Two of these close a Roots vacuum pump's barrel and carry its rotor bearings. The same piece must fit either end; 800 a year.

Datum: the barrel's face, midway between level shafts 135 mm apart. Barrel and oil cover are ovals of 156 mm radius, the cover 21 mm out with a 120 mm radius mouth. On 140 mm radii sit eight M12 cover screws, 25° and 75° from horizontal, and 10 mm dowels at (126.7, 126.9) and (-184.9, -76.2). M8 barrel threads: (±207.5, 0), (0, ±140). A 7 mm air duct enters at (148.5, 81), a 12 mm oil duct at (-132.3, -92.6); mirrored at the other end. At both ends the barrel's face holds an O-ring round each of these places and round its mirror image, in recesses 13 mm across for air and 17 mm for oil.

On each shaft: three 62 mm piston rings within 12 mm, a 74 mm oil thrower from 20 mm, an 85 mm bearing from 32 mm, 30.2 or 23 mm wide, under 1.5 kN. A clamp holds each bearing, with a 7.2 mm spigot for the narrow one; its four M6 screws sit on a 102 mm circle, 45° from horizontal, with 7 mm oil holes midway between them. No oil may reach the gas.

The plate must hold two bearings true to the barrel and keep oil out of it. I cast it in grey iron, with a cored gutter round each thrower, and bore both bearing seats and the dowel holes in one set-up.

The gutter is 102 mm across and drains through 7 mm holes. A lip in it leads oil round the piston rings' bore. That bore stays 62 mm for 13 mm, then opens at 30° toward the bearing, so the fitter sees the rings enter.

The bosses end 61.9 mm out. The wider bearing therefore stands 0.3 mm proud, and a clamp can nip it. Ribs 10 mm thick brace the bosses.

Each face has an oval groove 3 mm deep for a 4 mm O-ring, between the cover's mouth and the screws. Each duct has a hole on both sides, so the plate suits either end. The barrel's O-rings shut off the spare ones. The lower dowel has a slot, which allows for pitch errors.

CAD program (FreeCAD, mm):

```python
"""Bearing plate."""

import math
import FreeCAD as App
import Part
from FreeCAD import Vector

CENTRES = 135
ROTOR_X = CENTRES / 2
BODY_R = 156                    # housing, plates and covers share one oval
HOUSING_HALF = 170
PLATE_T, PLATE_EDGE = 21, 1
WALL = 11
EDGE_R, ROOT_R = 4, 3           # of the sunk floor's corners; of the gutter's corners, and the edges and roots of ribs and bridge
DRAFT = 1.1                     # degrees, on cast walls that have no taper of their own
BOLT_R, BOLT_ANGLES, DOWEL_ANGLE = 140, (25, 75), 65
LOWER_DOWEL_ANGLE = 213         # not opposite the upper one, so that no plate or cover goes on upside down
PLATE_SINK_D = 15
PLATE_SINK = 9
DOWEL_D = 10
PLATE_DOWEL_D = DOWEL_D + 0.02
DOWEL_FLOAT = 0.25              # each way, in the lower dowel's slot; the pitches of two pieces differ by 0.11 at most
PULLER_D = 8
MAIN_RING_R = 126.5
GROOVE_W = 5.2
GROOVE_DEPTH = 3
DUCT_R = 114.5
DUCT_ANGLE = 45
DUCT_D = 7
OIL_DUCT_R = 113
OIL_DUCT_ANGLE = 55
OIL_DUCT_D = 12
RING_BORE = 62
RING_LEAD_IN = 6
CATCH_D = 78
BEARING_AT = 202
BEARING_D = 85
BALL_BEARING_W = 30.2
FIELD_R, FIELD_Z, PLATE_RIB_T, PLATE_RIB_Z = 106, 17, 10, 46   # the bearing plate's cast middle and its ribs
GUTTER_D, GUTTER_Z, GUTTER_DRAIN_Z = 102, (12, 27), 22   # cored; it catches what the thrower flings off
DRIP_LIP_D, DRIP_LIP_Z = 74, 19   # leads the oil on the gutter's wall round the piston rings' bore
CLAMP_PCD = 102
CLAMP_GAP = 0.3
CLAMP_THREAD_L = 12
BOSS_D, BOSS_AT = 120, BEARING_AT + BALL_BEARING_W - CLAMP_GAP
PITCH = {3: 0.5, 5: 0.8, 6: 1, 8: 1.25, 12: 1.75, 16: 2}
TAP_DRILL = {5: 4.2, 6: 5, 8: 6.8, 12: 10.2, 16: 14}
CLEAR = {3: 3.4, 5: 5.5, 6: 6.6, 8: 9, 12: 13.5}
LEAD_IN = 1.5                   # length of the 30 degree chamfer at a bore's mouth
Z_AXIS = Vector(0, 0, 1)


def polar(r, angle, x=0):
    return x + r * math.cos(math.radians(angle)), r * math.sin(math.radians(angle))


def circle_of(d, n=4, start=45):
    return [polar(d / 2, start + k * 360 / n) for k in range(n)]


def lean(length, angle=DRAFT):
    return length * math.tan(math.radians(angle))


def flipped(points, sx, sy):
    return [(sx * x, sy * y) for x, y in points]


QUARTERS = [(1, 1), (-1, 1), (-1, -1), (1, -1)]
BOLTS = [p for q in QUARTERS for p in flipped([polar(BOLT_R, a, ROTOR_X) for a in BOLT_ANGLES], *q)]
DOWELS = [polar(BOLT_R, DOWEL_ANGLE, ROTOR_X), polar(BOLT_R, LOWER_DOWEL_ANGLE, -ROTOR_X)]
DUCTS = [p for q in QUARTERS[:2] for p in flipped([polar(DUCT_R, DUCT_ANGLE, ROTOR_X)], *q)]
OIL_DUCTS = [p for q in QUARTERS[2:] for p in flipped([polar(OIL_DUCT_R, OIL_DUCT_ANGLE, ROTOR_X)], *q)]
PLATE_SCREWS = [(ROTOR_X + BOLT_R, 0), (0, BOLT_R), (-ROTOR_X - BOLT_R, 0), (0, -BOLT_R)]
AXES = [(-ROTOR_X, 0), (ROTOR_X, 0)]
PLATE_PULLER_HOLES = [(sx * ROTOR_X, sy * BOLT_R) for sx, sy in QUARTERS]
GUTTER_DRAINS = [polar(CLAMP_PCD / 2, angle) for angle in (180, 270, 360)]    # the side ones vent, or drain a pump that lies on its side


def outline(points):
    """A face with straight edges."""
    return Part.Face(Part.makePolygon([*points, points[0]]))


def turned(points):
    """A round piece from half its section, as (radius, z)."""
    return outline([Vector(r, 0, z) for r, z in points]).revolve(Vector(), Z_AXIS, 360)


def oval(r, height, angle=0, centres=CENTRES):
    """An oval block that stands on z = 0, narrowing upwards by the angle."""
    x, top_r = centres / 2, r - lean(height, angle)
    end = outline([Vector(x, 0, 0), Vector(x, -r, 0), Vector(x, -top_r, height), Vector(x, 0, height)])
    end = end.revolve(Vector(x, 0, 0), Z_AXIS, 180)
    middle = outline([Vector(-x, -r, 0), Vector(-x, r, 0), Vector(-x, top_r, height), Vector(-x, -top_r, height)])
    middle = middle.extrude(Vector(centres, 0, 0))
    return middle.fuse([end, end.rotated(Vector(), Z_AXIS, 180)]).removeSplitter()


def tapered(z, x, half_w, top_z, top_x, top_half_w):
    """A block between two level rectangles; each x is a pair of ends."""
    block = Part.makeWedge(x[0], z, -half_w, -top_half_w, top_x[0],
                           x[1], top_z, half_w, top_half_w, top_x[1])
    return block.rotated(Vector(), Vector(1, 0, 0), 90)


def with_roots(body, features, r):
    """A body with ribs or bosses on it; their roots are rounded by r."""
    whole = body.fuse(features)
    old = Part.makeCompound([e for shape in (body, *features) for e in shape.Edges])
    roots = []
    for e in whole.Edges:
        middle = Part.Vertex(e.valueAt((e.FirstParameter + e.LastParameter) / 2))
        if middle.distToShape(old)[0] > 0.01:
            roots.append(e)
    return whole.makeFillet(r, roots)


def dowel_seats(d):
    """A round hole for the upper dowel, and for the lower one a slot in line with it."""
    (x0, y0), (x1, y1) = DOWELS
    slot = oval(d / 2, PLATE_T, centres=2 * DOWEL_FLOAT)
    slot = slot.rotated(Vector(), Z_AXIS, math.degrees(math.atan2(y0 - y1, x0 - x1)))
    return [Part.makeCylinder(d / 2, PLATE_T, Vector(x0, y0, 0)), slot.translated(Vector(x1, y1, 0))]


def tapped(d, depth):
    """A blind tapped hole, down from z = 0, drilled three pitches deeper than its thread."""
    drill, drilled = TAP_DRILL[d], depth + 3 * PITCH[d]
    return turned([(0, 0), (d / 2, 0), (d / 2, -depth), (drill / 2, -depth),
                   (drill / 2, -drilled), (0, -drilled - 0.3 * drill)])


def plate_body():
    """A bearing plate without its bores: the rim, and in the sunk middle two bosses with their ribs"""
    top, toe = BOSS_AT - HOUSING_HALF, FIELD_R - WALL
    rib_foot = FIELD_Z - 5
    rib = tapered(rib_foot, (0, toe + 5), PLATE_RIB_T / 2 + lean(PLATE_RIB_Z - rib_foot, 2),
                  PLATE_RIB_Z, (0, BOSS_D / 2 - 2), PLATE_RIB_T / 2)
    rib = rib.makeFillet(ROOT_R, [e for e in rib.Edges
                                  if e.CenterOfMass.x > BOSS_D / 2 and abs(e.CenterOfMass.y) > 1])

    half_l, bridge_top = WALL * 1.5, PLATE_RIB_Z - 1
    narrowing = lean(PLATE_RIB_Z - FIELD_Z, 5)
    bridge = tapered(FIELD_Z - 1, (-half_l, half_l), WALL,
                     bridge_top, (-half_l + narrowing, half_l - narrowing), WALL - narrowing)
    bridge = bridge.makeFillet(ROOT_R, [e for e in bridge.Edges
                                        if e.CenterOfMass.z > bridge_top - 0.1 and abs(e.CenterOfMass.y) > 1])

    body = oval(BODY_R, PLATE_T, DRAFT)
    body = body.makeChamfer(PLATE_EDGE, [e for e in body.Edges if e.BoundBox.ZLength < 0.1])
    sunk = PLATE_T - FIELD_Z
    field = oval(FIELD_R - lean(sunk, 30), sunk, -30)
    body = body.cut(field.translated(Vector(0, 0, FIELD_Z)))
    body = body.fuse([Part.makeCone(BOSS_D / 2 + 2, BOSS_D / 2, top - FIELD_Z, Vector(x, y, FIELD_Z)) for x, y in AXES])
    body = body.makeFillet(EDGE_R, [e for e in body.Edges if abs(e.CenterOfMass.z - FIELD_Z) < 0.1])

    ribs = [rib.rotated(Vector(), Z_AXIS, (0 if x > 0 else 180) + angle).translated(Vector(x, y, 0))
            for x, y in AXES for angle in (-90, -30, 30, 90)]
    return with_roots(body, [bridge, *ribs], ROOT_R)


def gutter():
    """The cored ring room round a thrower; the drip lip stands in it"""
    (floor, roof), lip, wall = GUTTER_Z, DRIP_LIP_D / 2, GUTTER_D / 2
    slope = lean(roof - floor, 2)
    room = turned([(lip + slope, floor), (wall - slope, floor), (wall, roof), (lip, roof)])
    return room.makeFillet(ROOT_R, [e for e in room.Edges
                                    if isinstance(e.Curve, Part.Circle) and e.Curve.Radius > lip + 0.1])


seat, top = BEARING_AT - HOUSING_HALF, BOSS_AT - HOUSING_HALF
# The piston rings enter from the bearing's side, in view. On the rotor's side their lead-in would let gas pass round the rotor's waist.
# piston rings, gutter round the thrower, bearing
bore = turned([(0, 0), (RING_BORE / 2, 0), (RING_BORE / 2, DRIP_LIP_Z - RING_LEAD_IN), (RING_BORE / 2 + lean(RING_LEAD_IN, 30), DRIP_LIP_Z),
               (CATCH_D / 2, DRIP_LIP_Z), (CATCH_D / 2, seat), (BEARING_D / 2, seat), (BEARING_D / 2, top - LEAD_IN),
               (BEARING_D / 2 + lean(LEAD_IN, 30), top), (0, top)])
clamp_hole = tapped(6, CLAMP_THREAD_L)
clamp_holes = [clamp_hole.translated(Vector(x, y, top)) for x, y in circle_of(CLAMP_PCD)]
drains = [Part.makeCylinder(DUCT_D / 2, top - GUTTER_DRAIN_Z, Vector(x, y, GUTTER_DRAIN_Z)) for x, y in GUTTER_DRAINS]
bore = bore.fuse([gutter(), *clamp_holes, *drains])

plate = plate_body()
plate = plate.cut([bore.translated(Vector(x, y, 0)) for x, y in AXES])

groove = oval(MAIN_RING_R + GROOVE_W / 2, GROOVE_DEPTH).cut(oval(MAIN_RING_R - GROOVE_W / 2, GROOVE_DEPTH))
plate = plate.cut([groove, groove.translated(Vector(0, 0, PLATE_T - GROOVE_DEPTH))])

holes = dowel_seats(PLATE_DOWEL_D)
for places, d in ((BOLTS, CLEAR[12]), (DUCTS, DUCT_D), (OIL_DUCTS, OIL_DUCT_D), (PLATE_PULLER_HOLES, PULLER_D),
                  (PLATE_SCREWS, CLEAR[8])):
    holes += [Part.makeCylinder(d / 2, PLATE_T, Vector(x, y, 0)) for x, y in places]
holes += [Part.makeCylinder(PLATE_SINK_D / 2, PLATE_SINK, Vector(x, y, PLATE_T - PLATE_SINK)) for x, y in PLATE_SCREWS]

result = plate.cut(holes)
Part.show(result)
```
